Both wings of a drone slide onto a joiner tube and must be kept from sliding off again. Each wing brings a flat tongue into the fuselage, 20 mm wide and 6.35 mm thick, with an M5 thread at 55 mm from the centreline. One part is to tie the two tongues together.

It lies on top of the tongues and is bonded into four upright plywood plates, each 4 mm thick, centred at 38 and 96.5 mm on either side. The fuselage skin is bonded to the outer faces of the outer plates, so nothing may stand proud there. A screw goes in from above on each side, through a hole in the cover.

At launch the studs push each wing forward, 190 mm out from the fuselage, with 920 N. The tongue sits 102 mm behind the joiner. If the joiner gave no help, that would pull each tongue outward with 1.7 kN. One for each aircraft, 24 a year.

The two wings pull outward equally, so the simplest lock is a straight bar from one tongue to the other. The pull then stays in the bar, and the plywood only has to steady it.

It is laser-cut from 6.35 mm 7075 plate, 20 mm wide like the tongues, with two 5.5 mm holes at 55 mm from the middle. At a hole the mean stress is 1,700 / (14.5 × 6.35) = 18 MPa. The pressure under an M5 screw is 1,700 / (5 × 6.35) = 54 MPa. The tongues pull 6.35 mm below the bar's middle, which bends it with up to 1,700 × 6.35 = 10,800 N mm. At a hole that adds up to 10,800 / (14.5 × 6.35² / 6) = 111 MPa, which makes 129 MPa in all. These are low for this alloy, and the stock is stiff enough not to bow when the screws are tightened.

At 196.6 mm the bar reaches through all four plates and ends 0.2 mm inside the outer faces, so the skin lies flat. All four plates hold it level, which keeps its holes over the threads when a wing slides in. The 1.5 mm corners help it into the slots.

The part in FreeCAD (millimetres):

```python
"""Lock bridge."""

import FreeCAD as App
import Part
from FreeCAD import Vector

BOND = 0.1
PLY = 4
LOCK_Y = 55
TONGUE_W = 20
BRIDGE_T = 6.35
TAIL_CONE = [(-299, 70, -165, -14, 44, 54, 52, 44), (-200, 86, -180, 2, 38, 50, 58, 36), (-100, 96, -190, 15, 33, 47, 63, 24), (0, 100, -195, 28, 29, 45, 66, 10)]
CABIN = [TAIL_CONE[-1], (80, 100, -195, 51, 29, 45, 66, 8), (160, 100, -195, 70, 29, 45, 66, 8), (240, 100, -195, 81, 29, 45, 66, 9),
         (310, 100, -195, 85, 29, 45, 66, 26), (390, 100, -195, 86, 29, 45, 66, 52), (560, 100, -195, 80, 29, 45, 66, 62), (750, 100, -195, 60, 29, 45, 66, 72)]
POD_HALF = CABIN[0][1]
POD_WALL = 1.4
SIDE_PLATE_Y = POD_HALF - POD_WALL - BOND - PLY / 2
CLEAR = {3: 3.4, 4: 4.5, 5: 5.5, 6: 6.6, 8: 9, 10: 11, 12: 13.5}


def holes(points, diameter):
    return [Part.makeCylinder(diameter / 2, BRIDGE_T + 2, Vector(x, y, -BRIDGE_T / 2 - 1)) for x, y in points]


def make_lock_bridge():
    length = 2 * SIDE_PLATE_Y + PLY - 0.4
    part = Part.makeBox(TONGUE_W, length, BRIDGE_T, Vector(-TONGUE_W / 2, -length / 2, -BRIDGE_T / 2))
    corners = [e for e in part.Edges if e.BoundBox.ZLength > BRIDGE_T / 2]
    part = part.makeFillet(1.5, corners)
    return part.cut(holes([(0, s * LOCK_Y) for s in (-1, 1)], CLEAR[5]))


result = make_lock_bridge()
Part.show(result)
```
